- Rocking lever in a roughness tester's pickup: it carries the stylus at one end and turns its movement into changes of two magnetic gaps.
- Datum: the pivot, distances along the arm.
- Stylus: 40.3 mm ahead, pointing down; steel shank 0.5 mm across, bonded.
- Pivot: a leaf spring 2 mm wide, bonded on top of the arm from 0 to 4 mm ahead.
- Armatures: two ferrite discs, 6 mm across, 0.8 mm thick, bonded on top, 11 mm ahead and 11 mm behind. They must lie level with each other.
- Force spring: 1.3 mm across, presses on top 21 mm ahead.
- Room: 42.5 mm ahead, 20.5 mm behind. From 19 mm ahead onward the arm runs in a tube of 2.6 mm bore, where its front must swing 0.5 mm up and down.
- Stylus force: 4 mN, never above 6 mN, so the arm's own weight may add little.
- Yearly need: 3,000.

Weight decides this part, since whatever the arm weighs ahead of its pivot presses on the work. It is drawn aluminium tube, 1.2 mm square with a 0.2 mm wall, and weighs 0.8 mm² x 55.5 mm x 2.7 mg/mm³ = 0.12 g. Its centre lies 13.75 mm ahead of the pivot, so it adds 1.2 x 13.75 / 40.3 = 0.4 mN at the tip. The same tube in steel would add nearly three times that, out of a total of 4 mN.

A square tube also offers one straight, flat top for the leaf spring and both armatures, which keeps the discs level. In the 2.6 mm bore its corners leave about 0.55 mm above and below.

The length is 55.5 mm. The tail ends 14 mm behind the pivot, just where the rear armature does, and the front end stands 1.2 mm beyond the stylus.

Sawing to length and one cross hole are the only work. The hole is 0.55 mm, through both walls, so the shank is held at two heights and stands upright.

CAD program (CadQuery, mm):

```python
"""Stylus arm, lying along z with y up: its front end is at z = 0, the pivot at z = 41.5.

STYLUS_X and ARM_X count from a point 40 mm behind the pivot, negative toward the front.
"""

import cadquery as cq

GLUE = 0.05  # play of a bonded seat
STYLUS_X = -80.3
STYLUS_D = 0.5
ARM_X, ARM_L, ARM_W, ARM_WALL = -81.5, 55.5, 1.2, 0.2

arm = (
    cq.Workplane("XY")
    .rect(ARM_W, ARM_W)
    .rect(ARM_W - 2 * ARM_WALL, ARM_W - 2 * ARM_WALL)
    .extrude(ARM_L)
)
stylus_hole = (
    cq.Workplane("XZ")
    .center(0, STYLUS_X - ARM_X)
    .circle((STYLUS_D + GLUE) / 2)
    .extrude(ARM_W, both=True)
)
arm = arm.cut(stylus_hole)

result = arm
```
